On a 4 mm motor shaft with a flat at 3.5 mm, this part turns a loose cord spool with up to 0.7 N m and lets it go when the spool is drawn 2 mm away along the shaft. The spool's end face lies 4.9 mm from the inner face of the shaft's end bearing, and the part fills the gap between them. That face has two blind holes, 2.3 mm wide and 2 mm deep, opposite each other at 4.3 mm from the axis and square to the flat's direction. The bearing is 9 mm outside, and its inner ring 5.6 mm. A release fork passes 6.5 mm from the axis. The winch is greased and works indoors; we need 20 a year.

Two 2 × 5 mm dowel pins do the driving. Each carries 0.7 N m / (2 × 4.3 mm) = 81 N, or 26 MPa in shear. They are pressed into 1.99 mm holes and stand out 1.5 mm, so a 2 mm movement of the spool clears them.

The hub is 4.8 mm long, which leaves 0.1 mm to the spool. Its 12.5 mm diameter passes the fork by 0.25 mm and still leaves 0.95 mm of metal outside the pins. On the bearing side a boss of 5.4 mm, 0.4 mm high, touches only the inner ring, so the outer ring isn't rubbed.

A D-shaped bore takes the torque on the shaft's flat, and adhesive only holds the hub in place. Stainless 303 turns cleanly and won't rust under the grease. The bore is broached after turning, and the pin holes are reamed in a jig.

CAD program (CadQuery, mm):

```python
"""Clutch hub. Its D-shaped bore is bonded on the motor's shaft, and it carries the two pins that drive the spool."""

import math

import cadquery as cq

SIDES = (-1, 1)
SHAFT_D = 4
SHAFT_FLAT = 3.5
SHAFT_PLAY = 0.02
SPINDLE_L = 15.1
SPOOL_CHEEK = 0.7
SPOOL_GROOVE = 3.4
SPOOL_FLANGE = 4.1
HUB_D, HUB_BOSS, HUB_GAP = 12.5, (5.4, 0.4), 0.1
DOG_R = 4.3
DOG_D = 2
DOG_FIT = 0.01
RELEASE_TRAVEL = 2
SPOOL_L = SPOOL_CHEEK + SPOOL_GROOVE + SPOOL_FLANGE
HUB_AT = RELEASE_TRAVEL + SPOOL_L + HUB_GAP
HUB_L = SPINDLE_L - HUB_AT
DOGS = [(0, s * DOG_R) for s in SIDES]

flat_x = SHAFT_FLAT - SHAFT_D / 2 + SHAFT_PLAY
flat_y = math.sqrt((SHAFT_D / 2) ** 2 - flat_x**2)
bore = (
    cq.Workplane("XY")
    .moveTo(flat_x, -flat_y)
    .lineTo(flat_x, flat_y)
    .threePointArc((-SHAFT_D / 2, 0), (flat_x, -flat_y))
    .close()
    .extrude(HUB_L)
)

# only the bearing's inner ring meets this boss
boss = cq.Workplane("XY").circle(HUB_BOSS[0] / 2).extrude(HUB_L)

result = (
    cq.Workplane("XY")
    .circle(HUB_D / 2)
    .pushPoints(DOGS)
    .circle((DOG_D - DOG_FIT) / 2)
    .extrude(HUB_L - HUB_BOSS[1])
    .union(boss)
    .cut(bore)
)
```
